Between a turning wheel and its washable cloth we need a carrier that people snap on by hand, at whatever angle it happens to meet the wheel. Datum: wheel axis, glass at z = 0.

The wheel's flange reaches R 56, underside at z 12.9. Below it hangs a skirt of R 51.8 with twelve keys, 30 degrees apart, 1.4 mm wide, reaching R 53 and ending in points at z 6.2. Four sprung hooks, 7 mm wide, have barbs out to R 52.5 at z 5.3.

The fitted cloth is 4 mm thick, 145 mm across and 14 mm high. Its back is open inside R 58; the turned-in edge there, out to R 62, and a 2.5 mm elastic reach down to z 6.7. Torque is 2.6 N m at stall, either way. Suction inside must not leak out between carrier and wheel. 200,000 a year.

Any-angle fitting decides the inside. Sixty pointed lugs stand 6 degrees apart, so all twelve keys find a slot at every step, and the points steer them in. Slots of 1.7 mm leave the 1.4 mm keys about 0.3 mm of play. At stall each key carries 2.6 / 0.0525 / 12 = 4 N. The hooks catch under the lugs at z 6.2.

A collar rises to z 12.9, where suction shuts it on the flange. Outside it a 1.6 mm land spreads the cloth, with a rounded rim at R 68.5. Twenty-four ribs support the cloth's back and stay at z 6.7 where its edge and elastic lie. As many 0.8 mm studs underneath drive the cloth.

It is moulded in ABS. The mould's halves shut on each other between the lugs, so no slide is needed. The gate sits on a flat 0.7 mm deep in the rim, which keeps its scar off the cloth.

The model, in build123d:

```python
"""Pad ring. Carries the pad. The wheel's keys slide between the lugs in its collar, and the wheel's hooks catch under them."""

import math
from build123d import *

PAD_R = 72.5
PAD_H = 14
PAD_T, HEM_R, FOLD_R = 4, 58, 2  # cloth, the opening in its back, and its turned-in edges
THIN = 1.6
DRAFT = 0.6
ROOT_R = 0.8
WHEEL_Z = 14.5
WHEEL_T = 1.6
SPOKE_START = 15
COLLAR_RS = (53.3, 55.1)  # suction shuts the ring's collar on the wheel's flange, so the vacuum reaches the ring's land, R 54 to 65
STUDS = 24
STUD_R = 59
STUD_H = 0.8
LUGS = 60
LUG_R = 52
LUG_ZS = (6.2, 12.1)
SLOT_W = 1.7
POINT = 35
GATE_FLAT = 0.7  # on the ring's rim, so that the gate's scar stays off the cloth
UP = (Align.CENTER, Align.CENTER, Align.MIN)
CUT = Mode.SUBTRACT
ORIGIN = [(0, 0)]


def level(z):
    return Plane.XY.offset(z)


def lean(height, draft=DRAFT):
    return abs(height) * math.tan(math.radians(draft))


def polar(r, count, start=0):
    return [(r * math.cos(a), r * math.sin(a)) for a in (math.radians(start + 360 * k / count) for k in range(count))]


def peg(points, root, tip, d, draft=DRAFT, mode=Mode.ADD, plane=Plane.XY):
    """Round bosses or cored holes from root to tip: d across at the tip, wider at the root by the draft."""
    radii = (d / 2 + lean(tip - root, draft), d / 2)[:: 1 if tip > root else -1]
    with Locations(*[plane.location * Pos(x, y, min(root, tip)) for x, y in points]):
        if draft:
            Cone(*radii, abs(tip - root), align=UP, mode=mode)
        else:
            Cylinder(d / 2, abs(tip - root), align=UP, mode=mode)


def oblong(plane, at, w, h, r=0, angle=0):
    with BuildSketch(plane) as outline:
        with Locations(at):
            RectangleRounded(w, h, r, rotation=angle) if r else Rectangle(w, h, rotation=angle)
    return outline.sketch


def bar(at, w, h, root, tip, r=0, angle=0, draft=DRAFT, mode=Mode.ADD, planes=level):
    """A rib, pad or pocket from root to tip: w x h at the tip, larger at the root by the draft."""
    more = lean(tip - root, draft)
    loft([oblong(planes(root), at, w + 2 * more, h + 2 * more, r and r + more, angle), oblong(planes(tip), at, w, h, r, angle)], ruled=True, mode=mode)


def spokes(count, inner, outer, thickness, root, tip, start=0, mode=Mode.ADD):
    """Radial ribs or slots between two radii."""
    with BuildPart() as one:
        bar(((inner + outer) / 2, 0), outer - inner, thickness, root, tip)
    with PolarLocations(0, count, start):
        add(one.part, mode=mode)


WHEEL_UNDER = WHEEL_Z - WHEEL_T


def pointed(width, root, tip, inner, outer):
    """A lug or key on +x between two radii, from root to a point at tip."""
    half = width / 2
    eaves = tip - math.copysign((half - 0.1) / math.tan(math.radians(POINT)), tip - root)
    with BuildPart() as lug:
        with BuildSketch(Plane.YZ.offset(inner)):
            with BuildLine():
                Polyline((-half - lean(eaves - root), root), (half + lean(eaves - root), root), (half, eaves), (0.1, tip), (-0.1, tip), (-half, eaves), close=True)
            make_face()
        extrude(amount=outer - inner, dir=(1, 0, 0))
    return lug.part


edge, top, turn, (inner, outer) = PAD_R - PAD_T, PAD_T + THIN, PAD_R - PAD_H / 2, COLLAR_RS
with BuildPart() as lugs:
    with PolarLocations(0, LUGS, SPOKE_START + 180 / LUGS):
        add(pointed(2 * math.pi * LUG_R / LUGS - SLOT_W, *LUG_ZS, LUG_R - 1, inner + 0.5))
    peg(ORIGIN, WHEEL_UNDER, LUG_ZS[0], 2 * LUG_R, mode=CUT)
with BuildPart() as ribs:  # under the hem, and lower where its edge and elastic lie
    spokes(STUDS, outer - 0.9, turn + 0.9, 1.1, top - 0.5, PAD_H - PAD_T - 0.2)
    peg(ORIGIN, PAD_H - PAD_T, PAD_H / 2 - 0.3, 2 * (HEM_R + PAD_T + FOLD_R / 2), mode=CUT)
with BuildPart() as ring:
    with BuildSketch(Plane.XZ) as profile:
        with BuildLine():
            Polyline((edge, PAD_H / 2), (turn + 0.6, PAD_H / 2), (turn, top), (outer, top), (outer - 0.1, WHEEL_UNDER), (inner + 0.4, WHEEL_UNDER),
                     (inner + 0.1, WHEEL_UNDER - 0.5), (inner, LUG_ZS[0]), (inner + 0.1, PAD_T), (turn, PAD_T))
            RadiusArc((turn, PAD_T), (edge, PAD_H / 2), turn - edge)
        make_face()
        fillet(profile.vertices().filter_by_position(Axis.Y, top, top), ROOT_R)
    revolve()
    split(bisect_by=Plane.YZ.offset(edge - GATE_FLAT), keep=Keep.BOTTOM)
    add([lugs.part, ribs.part])
    peg(polar(STUD_R, STUDS), PAD_T, PAD_T - STUD_H, 0.9, 25)

result = ring.part
```
